On three of our cylinders the nut that holds the piston on its rod must also carry the ring that slows the piston at the rear end. Design that nut; 1,500 a year.

The rod's stem is threaded M12x1.25 and reaches 17 mm past a steel washer, 19.2 mm in diameter, on which the nut bears. Take the washer's rear face as datum. The bronze ring is 15.8 mm long, 19.96 outside and 16.5 in the bore. It lies loose between washer and nut, must find its own centre by at least 0.2 mm each way, and must seal endwise on the nut when oil pushes it back.

Ring and nut enter a 20 mm pocket whose floor is at least 25 mm from the datum. The nut is tightened to 35 N m and sees 8.8 kN of pull.

One turned C45 piece serves as nut and carrier. A 16 mm barrel, 16 mm long, passes through the ring: 0.25 mm of float each way and 0.2 mm of end play. Behind it a 19.2 mm flange, 2 mm thick, holds the ring and is its sealing face; it clears the pocket by 0.4 mm a side.

The last 5 mm are 18 mm round with two flats 16 mm apart, so a spanner reaches the nut without touching the ring. The whole is 23 mm long and stops at least 2 mm short of the pocket's floor.

The barrel's end face is small, 66 mm². At 35 N m the clamp force is about 14.6 kN, so it presses with 220 MPa, which the steel washer can take. The thread runs right through, and all 17 mm of the stem engage.

The part in OpenSCAD (millimetres):

```openscad
// Cushion spear 20.

$fn = 96;

EDGE = 0.5;
CARRIER_EDGE = 0.2;
BORE_EDGE = 0.3;
SMALL_STEM_D = 12;

LARGE_CUSHION_LENGTH = 20;
LARGE_CUSHION_END_D = 18;
LARGE_CUSHION_FLATS = 16;

// the washer between carrier and piston has the flange's sizes
CARRIER_D = 16;
CARRIER_FLANGE = 19.2;
CARRIER_THICK = 2;

SPEAR_END = 5;  // the length of the end that has the flats; it is narrower than the pocket
RING_ROOM = LARGE_CUSHION_LENGTH - 2 * CARRIER_THICK;  // between a carrier's flange and its washer

flange_end = RING_ROOM + CARRIER_THICK;
end = flange_end + SPEAR_END;
eps = 0.01;

// The half section of the turned piece, with its bore.
module section() {
    stem = SMALL_STEM_D / 2;
    carrier = CARRIER_D / 2;
    flange = CARRIER_FLANGE / 2;
    tip = LARGE_CUSHION_END_D / 2;

    polygon([
        [stem + BORE_EDGE, 0],
        [carrier - CARRIER_EDGE, 0],
        [carrier, CARRIER_EDGE],
        [carrier, RING_ROOM],
        [flange - CARRIER_EDGE, RING_ROOM],
        [flange, RING_ROOM + CARRIER_EDGE],
        [flange, flange_end - CARRIER_EDGE],
        [flange - CARRIER_EDGE, flange_end],
        [tip, flange_end],
        [tip, end - EDGE],
        [tip - EDGE, end],
        [stem + BORE_EDGE, end],
        [stem, end - BORE_EDGE],
        [stem, BORE_EDGE]
    ]);
}

// The cutters of two spanner flats.
module spanner_flats(flats, start, end) {
    for (side = [-1, 1])
        translate([side * flats, 0, (start + end + eps) / 2])
            cube([flats, 2 * flats, end - start + eps], center = true);
}

// The piston nut of a cushioned cylinder, which carries its rear cushion ring
difference() {
    rotate_extrude() section();
    spanner_flats(LARGE_CUSHION_FLATS, end - SPEAR_END + EDGE, end);
}
```
